Distances run from the encoder end.

- The shaft joins motor, brake and reducer input in a robot's flipper drive.
- Encoder ring: 10 mm bore, 0 to 6 mm.
- Brake disc: 10 mm bore, keyed, 24 to 32 mm.
- Bearings: 12 × 21 × 5 at 38 to 43 mm; 17 × 26 × 5 at 70.5 to 75.5 mm. Their inner rings turn with the shaft.
- Motor rotor: 26 mm bore, 51 to 65 mm, bonded.
- Wave generator: 10 mm bore, keyed, 79 to 91.2 mm. Once it is on, only a 13 mm bore gives access to it.
- A 4 mm sensor tube passes through the whole shaft and turns separately. It runs in a 7 mm bush, 4 mm long, at the encoder end.
- Peak torque 0.63 N m, at 800 rpm.
- Dry or lightly greased.
- 40 a year.

Everything threads onto this shaft from one end or the other, so its diameters must fall away from a single collar. I put that collar, 28 mm, against the rotor. Toward the reducer come 26, 19, 17 and 10 mm; toward the encoder 14, 12 and 10 mm.

It is turned from stainless 303 and drilled 5 mm through for the tube, with a 7 mm counterbore for the bush. Both bearing seats are 0.006 mm over size for a light press.

The keys are 2 mm wide, a size below the usual one for a 10 mm shaft. Their 1.2 mm seats leave 1.3 mm of wall over the bore. The flank pressure is 126 N / 4.8 mm² = 26 MPa, which is low.

An M8 × 0.75 thread at the far end takes a nut small enough to pass the 13 mm bore. Both keyseats are milled in one clamping.

The part in build123d (millimetres):

```python
"""Rotor shaft. Its axis is z and its encoder end lies at z = 21, so each z here is 21 more than the brief's distance."""

import math
from collections import namedtuple
from build123d import *

Turned = namedtuple("Turned", "start outside inside grooves reliefs", defaults=((), (), ()))
Thread = namedtuple("Thread", "d pitch start end")  # a fine thread on a turned piece's axis
LEAD_IN = 0.5
PILOT_PLAY = 0.03
SHAFT_PRESS = 0.006
RELIEF, RELIEF_RAMP = 0.5, 2  # between two seats of one size
RUN_OUT_W = 1.3
RUN_OUT_DEPTH = 0.55
B6801 = (12, 21, 5, 14.9)
B6803 = (17, 26, 5, 19.9)
SHIELD_SEAT = 64
STATOR_IN = 72
STATOR_OUT = 86
ROTOR_BEARING = 91.5
WAVE_HUB = 100
SPLINE_OUT = 112.2
ROTOR_BORE = 26
BRAKE_BORE = 10
WAVE_BORE = 10
ROTOR_KEY, BRAKE_KEY_AT, WAVE_KEY_AT = (2, 8, 1.2, 1), 49, 105.5  # DIN 6885, one size down for the hollow shaft
WAVE_PLAY, BRAKE_PLAY = 0.006, 0.02  # h6 centres the wave generator, and the brake disc slides
SENSOR_BUSH = (7, 4)
ROTOR_IN = 21
ROTOR_HOLE = 5
ROTOR_THREAD = Thread(8, 0.75, SPLINE_OUT - 0.2, 118)
ROTOR_SHAFT = Turned(
    ROTOR_IN, [(BRAKE_BORE - BRAKE_PLAY, 58), (B6801[0] + SHAFT_PRESS, SHIELD_SEAT), (14, STATOR_IN - 2), (28, STATOR_IN), (ROTOR_BORE - PILOT_PLAY, STATOR_OUT),
               (19, ROTOR_BEARING), (B6803[0] + SHAFT_PRESS, WAVE_HUB), (WAVE_BORE - WAVE_PLAY, ROTOR_THREAD.start), (ROTOR_THREAD.d, ROTOR_THREAD.end)],
    [(SENSOR_BUSH[0], ROTOR_IN + SENSOR_BUSH[1]), (ROTOR_HOLE, ROTOR_THREAD.end)], [(ROTOR_THREAD.d - 2 * RUN_OUT_DEPTH, ROTOR_THREAD.start, RUN_OUT_W)])


def flank(start, steps, bore=False, edge=LEAD_IN):
    """(radius, z) along the steps of a turned piece, with a lead-in on every edge that stands out."""
    way = -1 if bore else 1
    points, z = [], start
    for k, (d, end) in enumerate(steps):
        drops = [way * (d - steps[j][0]) / 2 if 0 <= j < len(steps) else math.inf for j in (k - 1, k + 1)]
        first, last = (min(edge, 0.4 * drop) if drop > 0 else 0 for drop in drops)
        points += [(d / 2 - way * first, z), (d / 2, z + first)] if first else [(d / 2, z)]
        points += [(d / 2, end - last), (d / 2 - way * last, end)] if last else [(d / 2, end)]
        z = end
    return points


def relief(d, start, end):
    """(radius, z) along a relief; its ramps run out above the seat."""
    return [(d / 2 + RELIEF / 4, start - RELIEF_RAMP / 4), (d / 2 - RELIEF, start + RELIEF_RAMP), (d / 2 - RELIEF, end - RELIEF_RAMP), (d / 2 + RELIEF / 4, end + RELIEF_RAMP / 4)]


def half_section(piece, edge=LEAD_IN):
    inside = flank(piece.start, piece.inside, True, edge) or [(0, piece.start), (0, piece.outside[-1][1])]
    with BuildSketch(Plane.XZ, mode=Mode.PRIVATE) as section:
        Polygon(*flank(piece.start, piece.outside, False, edge), *reversed(inside), align=None)
        for d, z, width in piece.grooves:
            with Locations((d / 2, z)):
                Rectangle(d, width, align=Align.MIN, mode=Mode.SUBTRACT)
        for seat in piece.reliefs:
            Polygon(*reversed(relief(*seat)), align=None, mode=Mode.SUBTRACT)
    return section.sketch


def keyseat(key, shaft_d, z):
    """The floor of a keyseat that opens toward +x."""
    with BuildSketch(Plane.YZ.offset(shaft_d / 2 - key[2]), mode=Mode.PRIVATE) as seat:
        with Locations((0, z)):
            SlotOverall(key[1], key[0], rotation=90)
    return seat.sketch


with BuildPart() as shaft:
    revolve(half_section(ROTOR_SHAFT))
    for d, z in ((BRAKE_BORE, BRAKE_KEY_AT), (WAVE_BORE, WAVE_KEY_AT)):
        extrude(keyseat(ROTOR_KEY, d, z), ROTOR_KEY[0], mode=Mode.SUBTRACT)

result = shaft.part
```
